Between a robot joint's housing and the link that turns on it there is a 2 mm gap. A foam ring fills most of it, but foam cannot rub on metal for long. This piece takes the rubbing.

Distances are from the housing's rim, toward the link.

- Housing rim: flat, from 139 to 150 mm in diameter.
- Link's face: at 2 mm, up to 147 mm in diameter. A silicone band is stretched over that diameter and ends 0.5 mm from the rim.
- The link's spigot, 136.92 mm, passes through and ends 0.4 mm from the rim with a 0.3 mm chamfer.
- Foam: 2 mm thick when free, and it should be squeezed by about a third.
- Speed 120° a second, back and forth; no grease.
- IP54, up to 45 °C.
- Two in each arm, 800 a year.

The ring turns with the foam and slides on the housing's rim without grease, at 2.1 rad/s × 0.0735 m = 0.15 m/s. PTFE suits that: low friction dry, and soft enough not to mark the rim.

The foam settles the thickness. Squeezed by a third it is about 1.35 mm high, which leaves 0.65 mm of the gap for the ring.

Its outside is 147 mm, flush with the link, so at 20 °C the band is not lifted. PTFE grows more than the aluminium link, by 147 mm × 25 K × (0.000125 − 0.000022) = 0.38 mm at 45 °C. The ring then lifts the band's edge by 0.19 mm a side, which the silicone takes by stretching. The 137.2 mm bore clears the spigot by 0.14 mm a side. On the rim it bears from 139 to 147 mm, a track 4 mm wide.

It is turned and parted from tube, since a disc of this size would waste its middle. The spigot's chamfer reaches only 0.25 mm along the ring and the band 0.15 mm, so the foam's grip must help to keep it central.

The model, in CadQuery:

```python
"""Gap ring 32. z = 0 is the housing's rim, and the link lies toward -z."""

import cadquery as cq

GAP_RING_T = 0.65
BAND_T = 1.5

housing_d = 150
spigot_d = 137
seat_d = housing_d - 2 * BAND_T

gap = (
    cq.Workplane("XY")
    .circle(seat_d / 2)
    .circle((spigot_d + 0.2) / 2)
    .extrude(-GAP_RING_T)
)

result = gap
```
